Between the glass and the lower panel of a narrow cabinet door, a crosspiece ties the two uprights together. From its centre at the door's front face, the uprights' solid edges stand 88 mm to left and right. Their 10 mm wide mouldings stop 28 mm above and below the centre, ready for mitres. The door is 20 mm thick. A loose panel with a 6 mm edge ends 20 mm below the centre and a 4 mm pane 20 mm above it, both starting 9 mm behind the face; the pane goes in from the back after painting. A child hanging on the door puts about 100 N of vertical shear through this piece. It should also hide the 18 mm edge of a shelf behind it, whose underside lies 0.5 mm above the centre. Two go into each of 400 cabinets, so 800 a year.

The rail is pine, 176 mm long, 56 mm high and 20 mm thick, which covers the shelf's edge with room to spare. Both long edges carry the 10 mm moulding, mitred at the ends.

Behind the mouldings the edges differ. The lower one has a groove from 9 to 15.4 mm deep in the thickness, which holds the panel loosely. The upper one is a rebate open to the back, so the pane can be put in, and replaced, with the door glued up. Each leaves 2 mm beyond its panel or pane.

That leaves a solid core 36 mm high for two 8 × 40 mm dowels at each end, 18 mm apart. The shear bends each joint with 100 N × 88 mm = 8.8 N m, or 490 N on a dowel. Over 20 mm of glued length that is about 1 MPa. The rail is sawn, then routed, and drilled in a jig.

The part in FreeCAD (millimetres):

```python
"""Middle door rail."""

import math

import FreeCAD as App
import Part
from FreeCAD import Vector

LEFT, RIGHT = HANDS = -1, 1
EASE = 0.4
COVE, OVOLO, OGEE_W, LIP = 3, 4, 10, 9  # round the lights and the panels' fields
DOOR_T = 20
RAIL_W = 56
LIGHT_W = 156
PANEL_T = 15
GROOVE, REBATE = PANEL_T + EASE, DOOR_T  # the depths at which they end
DOOR_DOWEL = (8, 40)
DOOR_DOWEL_PITCH = 18


def sticking(s, length, slot):
    """The waste cut from a rail's edge: the moulding, with the groove or rebate behind it."""

    def at(x, y):
        # x runs into the rail from its sight edge, y from front to back
        return Vector(-length, y, -s * x)

    c = math.sqrt(0.5)
    cove = Part.Arc(
        at(OGEE_W, 0),
        at(OGEE_W - COVE + COVE * c, COVE * c),
        at(OGEE_W - COVE, COVE),
    ).toShape()
    fillet = Part.LineSegment(at(OGEE_W - COVE, COVE), at(OVOLO, COVE)).toShape()
    ovolo = Part.Arc(
        at(OVOLO, COVE),
        at(OVOLO - OVOLO * c, COVE + OVOLO - OVOLO * c),
        at(0, COVE + OVOLO),
    ).toShape()
    back = Part.makePolygon([
        at(0, COVE + OVOLO),
        at(0, LIP),
        at(OGEE_W, LIP),
        at(OGEE_W, slot),
        at(-1, slot),
        at(-1, 0),
        at(OGEE_W, 0),
    ])
    profile = Part.Wire([cove, fillet, ovolo] + back.Edges)
    return Part.Face(profile).extrude(Vector(2 * length, 0, 0))


below = GROOVE
above = REBATE

half, edge = LIGHT_W / 2 + OGEE_W, RAIL_W / 2

# the rail, mitred at its corners
result = Part.makeBox(2 * half, DOOR_T, RAIL_W, Vector(-half, 0, -edge))
corners = [e for e in result.Edges if e.BoundBox.YLength > DOOR_T / 2]
result = result.makeChamfer(OGEE_W, corners)

for s, slot in zip(HANDS, (below, above)):
    waste = sticking(s, half + 1, slot).translated(Vector(0, 0, s * edge))
    result = result.cut(waste)

for end in HANDS:
    dowel_holes = [
        Part.makeCylinder(
            DOOR_DOWEL[0] / 2,
            DOOR_DOWEL[1] / 2 + 1,
            Vector(end * half, DOOR_T / 2, s * DOOR_DOWEL_PITCH / 2),
            Vector(-end, 0, 0),
        )
        for s in HANDS
    ]
    result = result.cut(dowel_holes)

result = result.removeSplitter()
Part.show(result)
```
